- Arm-side half of a lamp's shade hinge, 3,000 a year.
- Datum: hinge centre; "behind" is along the hinge axis.
- The arm ends in a nose, Ø9.95 × 11 mm, whose shoulder is 28 mm from the centre. A nylon bush with a 6 mm bore lines it, and the bush's flange, Ø8.8 × 1 mm, lies on the nose's tip. An M4 cone-point screw enters the nose from behind, 6 mm from the shoulder.
- The shade's half is a cheek of Ø28, 3 to 11 mm behind the centre, with a Ø10 bore. Its stem swings from 74° to 180° from the arm's line.
- A fibre washer, 22 × 27 × 1 mm, lies in front of the cheek, centred by a Ø21.8 step that stands 0.7 mm out of the cheek. Behind it a 2 mm washer, with a Ø10.2 hole and flats 8.2 mm apart, must not turn.
- An M6 stud behind the hinge centre carries the clamping nut.
- A Ø3 × 10 mm steel stop pin, 3.5 mm of it proud of this part's face, runs in the cheek's groove at radius 8 mm, 90° from the arm's line and away from the stem. It takes 260 N.
- A Ø4.4 loom passes from arm to stem at all angles.

The shape needs a bearing post, a wire pocket and a socket, all in one small piece. I turn and mill it from C360 brass, which cuts cleanly and needs no casting tool.

A Ø28 ball runs into a barrel that is Ø16 at its end, reamed to Ø10 for the nose. The ball is cut back to a face 2 mm behind the centre, which leaves 1 mm for the fibre washer. A Ø9.9 post stands up to 12.5 mm. Its last 2.5 mm has flats 8 mm apart for the keyed washer, and it stops 0.5 mm below that washer's top, so the clamp presses the washer. The M6 thread goes 11.5 mm into the post.

Beside the post a pocket 5.5 mm deep is open over the stem's travel. A rounded horn in it limits how sharply the loom bends. The pin's hole is Ø2.97, for a press fit, and the pin sees 260 N / 7.1 mm² = 37 MPa in shear. Bending is harder on it: the cheek pushes about 1.9 mm from the face, which makes 260 N × 1.9 mm / 2.65 mm³ = 186 MPa. That is still below the 235 MPa at which mild steel yields.

The model, in CadQuery:

```python
"""Swivel body."""

import cadquery as cq
from math import cos, radians, sin, sqrt, tan

CORD_BORE = 7
LINER = dict(bore=6, d=CORD_BORE - 0.1, length=25, flange_d=8.8)  # nylon bush in the arm's nose; the loom's way past the post is as wide as its bore
HEAD_NOSE_D = 10
CHAMFER = 0.6
REAM_STOCK, REAM_SHORT = 0.2, 0.5  # what a reamer takes; how far it stops from the drill's cone
LOCK_AT = 6
BARREL_LOCK = dict(d=4, pitch=0.7, length=5, seat=3.6)  # ISO 4027 M4x5
NECK_GAP = 0.6
SWIVEL_D = 28
SWIVEL_NECK = 16
BARREL_L = 28
BARREL_WAIST, BARREL_TAPER_AT, SWIVEL_OPEN = 14, 16.5, 86
TILT = (-12, 180 - SWIVEL_OPEN)  # from the shade just past plumb to the shade in line with the arm
SPLIT = 3
FIBRE_RING = (22, 27, 1)
BODY_FACE = SPLIT - FIBRE_RING[2]
POST_D, POST_PLAY, POST_TOP, POST_FLATS, FLATS_L = 10, 0.1, 12.5, 8, 2.5  # the post runs through the cheek
PASSAGE_D, PASSAGE_L, POCKET_CORNER = 7.5, 16, 2.5  # the loom's way from the barrel into the ball
TRACK_R = 8
PIN_D = 3
PIN_AT = 90
PIN_HOLE = 7.5
PIN_TIGHT = 0.03
STUD_D = 6
STUD_PITCH = 1
STUD_TAP = 11.5
BARREL_SOCKET = 11.5


def polar(r, angle):
    return r * cos(radians(angle)), r * sin(radians(angle))


def slope(angle):
    return tan(radians(angle))


def chord(d, offset):
    """Half the chord of a circle of diameter d, at an offset from its centre."""
    return sqrt(d * d / 4 - offset * offset)


def drilled(plane, d, depth):
    """A blind hole with its drill point, going into the plane."""
    hole = (
        cq.Workplane("XZ")
        .polyline([(0, 0), (0, -depth - d / 2 * slope(31)), (d / 2, -depth), (d / 2, 0)])
        .close()
        .revolve(360, (0, 0), (0, 1))
    )
    return cq.Workplane(obj=hole.val().moved(plane.location))


def tapped(plane, d, pitch, depth):
    """A blind thread, drilled two pitches deeper than it is tapped."""
    return drilled(plane, d - pitch, depth + 2 * pitch).union(cq.Workplane(plane).circle(d / 2).extrude(-depth))


def countersunk(plane, d):
    """A 90 degree countersink, d across, going into the plane."""
    cone = cq.Solid.makeCone(0, d / 2, d / 2, cq.Vector(0, 0, -d / 2))
    return cq.Workplane(obj=cone.moved(plane.location))


def reamed(plane, d, depth):
    """A socket for a nose, with a chamfered mouth."""
    bore = cq.Workplane(plane).circle(d / 2).extrude(-depth)
    return drilled(plane, d - REAM_STOCK, depth + REAM_SHORT).union(bore).union(countersunk(plane, d + 2 * CHAMFER))


STEM_ENDS = [-SWIVEL_OPEN - a for a in TILT]


def loom_pocket():
    """The loom's room beside the post, open over the stem's travel. A round horn between barrel and stem limits its bend."""
    post, half, fold = (POST_D - POST_PLAY) / 2, CORD_BORE / 2, STEM_ENDS[0] / 2
    horn_at = (post + LINER["bore"] - half) / (1 + sin(radians(fold)))
    width, height = SWIVEL_D + CORD_BORE, SWIVEL_D / 2 + CORD_BORE
    return (
        cq.Sketch()
        .push([((SWIVEL_D + NECK_GAP - width) / 2, half - height / 2)])
        .rect(width, height)
        .reset()
        .push([cq.Location((0, 0, 0), (0, 0, 1), 90)])
        .circle(post, mode="s")
        .reset()
        .push([polar(horn_at, fold)])
        .circle(horn_at - post - LINER["bore"], mode="s")
        .reset()
        .vertices()
        .filter(lambda corner: abs(corner.Y) > half / 2)
        .fillet(POCKET_CORNER)
        .reset()
    )


face = cq.Plane.named("XY", (0, 0, BODY_FACE))
top = cq.Plane.named("XY", (0, 0, POST_TOP))
end = cq.Plane(origin=(BARREL_L, 0, 0), xDir=(0, 1, 1), normal=(1, 0, 0))
root, pocket = chord(SWIVEL_D, BARREL_WAIST / 2), loom_pocket()

part = (
    cq.Workplane("XY")
    .moveTo(-SWIVEL_D / 2, 0)
    .threePointArc((0, SWIVEL_D / 2), (root, BARREL_WAIST / 2))
    .lineTo(BARREL_TAPER_AT, SWIVEL_NECK / 2)
    .lineTo(BARREL_L - CHAMFER, SWIVEL_NECK / 2)
    .lineTo(BARREL_L, SWIVEL_NECK / 2 - CHAMFER)
    .lineTo(BARREL_L, 0)
    .close()
    .revolve(360, (0, 0), (1, 0))
)
part = part.cut(cq.Workplane(top).circle(SWIVEL_D / 2).extrude(SWIVEL_D))
part = part.cut(
    cq.Workplane(face)
    .transformed(rotate=(0, 0, 90))
    .circle(SWIVEL_D / 2 + NECK_GAP)
    .circle((POST_D - POST_PLAY) / 2)
    .extrude(SWIVEL_D)
)
part = part.cut(
    cq.Workplane(top).rarray(1, POST_FLATS + POST_D, 1, 2).rect(POST_D, POST_D).extrude(-FLATS_L)
)
part = part.cut(cq.Workplane(face).placeSketch(pocket).extrude(-BODY_FACE - CORD_BORE / 2))
part = part.cut(drilled(face, PIN_D - PIN_TIGHT, PIN_HOLE).translate((*polar(TRACK_R, PIN_AT), 0)))
part = part.cut(tapped(top, STUD_D, STUD_PITCH, STUD_TAP))
part = part.cut(reamed(end, HEAD_NOSE_D, BARREL_SOCKET).union(drilled(end, PASSAGE_D, PASSAGE_L)))
part = part.cut(
    cq.Workplane("XY").center(BARREL_L - LOCK_AT, 0).circle(BARREL_LOCK["d"] / 2).extrude(SWIVEL_NECK)
)

result = part
```
